A robot's brush roller has to come out by hand for cutting off hair. This piece closes the roller's driven end and couples it to the drive.

- Roller: an aluminium tube, 25 mm outside and 22 mm inside, under a fleece 38 mm across. The tube ends 2 mm short of the roller's end plane, the datum.
- Drive: a steel stub, 5.98 mm across, stands 4.5 mm into the roller from the datum and also supports it. A cross pin, 2.5 mm thick and 16 mm long, sits 2.75 mm from the stub's tip.
- Removal: the roller slides 4.5 mm along its axis, then drops away. No tools.
- Torque: up to 0.5 N m if this roller jams; 1,200 rpm.
- Dust and hair all round.
- Two per robot, 6,000 a year.

The coupling must drive, support and let go with a short slide, so it is a blind socket with a slot: the stub fills the socket and its pin drives the slot.

The socket is 5.1 mm deep, 0.6 mm more than the stub needs, and about 6.1 mm across. The slot is 2.7 mm wide and 4.1 mm deep. Both have flared mouths, so the roller finds its place by feel. The pin is round and has play, so it bears on the slot's flat walls along a narrow line near each end, about 7 mm from the axis. At 0.5 N m each end pushes with 0.5 / (2 x 0.007) = 36 N. Moist nylon yields at some 45 MPa, so a jam dents the wall until the pin bears on 36 / 45 = 0.8 mm2, which takes a dent some 0.04 mm deep. With the slot's 0.2 mm of play the roller still slides off. Unfilled nylon takes that, and is tough against jams. A block 7 mm wide backs the slot with 2.1 mm on each side.

A flange, 30 mm across and 2 mm thick, stops against the tube and covers the fleece's inner edge. Behind it a 12 mm skirt is glued into the tube; its tapered end leads it in. All of it moulds in a plain two-part tool.

The model, in CadQuery:

```python
"""Drive plug."""

import math
import cadquery as cq

THIN = 2.0
DRAFT = 1.0

TUBE_D = 25
TUBE_WALL = 1.5
ROLLER_SLIP = 4.5  # a roller slides this far along its axis, off its drive


def slope(degrees):
    return math.tan(math.radians(degrees))


def ring(*profile):
    """A closed profile of (height, diameter) revolved about the z axis."""
    points = [(d / 2, h) for h, d in profile]
    return cq.Workplane("XZ").polyline(points).close().revolve(360, (0, 0, 0), (0, 1, 0))


def rod(*profile):
    """A solid of revolution through (height, diameter)."""
    return ring((profile[0][0], 0), *profile, (profile[-1][0], 0))


def peg(root, tip, d, draft=0.6):
    """A drafted round, d across at its tip."""
    return rod((root, d + 2 * abs(tip - root) * slope(draft)), (tip, d))


def plug_cup():
    """The flange, and the skirt that is glued into the tube."""
    bore = TUBE_D - 2 * TUBE_WALL
    return ring((0, 9), (0, 30), (THIN, 30), (THIN, bore - 0.1), (9.5, bore - 0.2), (14, bore - 0.8), (14, bore - 4), (THIN, bore - 4.3), (THIN, 9))


def make_drive_plug():
    """Slips over the drive's stub, and takes its cross pin in a slot."""
    deep = ROLLER_SLIP + 0.6
    high = deep + THIN - 1
    inset = high * slope(DRAFT)
    pad = (
        cq.Workplane("XY", origin=(0, 0, 1))
        .rect(20, 7)
        .workplane(offset=high)
        .rect(20 - 2 * inset, 7 - 2 * inset)
        .loft(ruled=True)
    )
    bore = rod((-0.1, 7.4), (0.6, 6.2), (deep, 6.1))
    slot = (
        cq.Workplane("XY", origin=(0, 0, -0.1))
        .rect(16.6 + 2 * 0.7, 2.7 + 2 * 0.7)
        .workplane(offset=0.7)
        .rect(16.6 + 2 * 0.04, 2.7 + 2 * 0.04)
        .workplane(offset=deep - 1 - 0.6)
        .rect(16.6, 2.7)
        .loft(ruled=True)
    )
    return plug_cup().union(peg(0, deep + THIN, 10.4)).union(pad).cut(bore).cut(slot)


result = make_drive_plug()
```
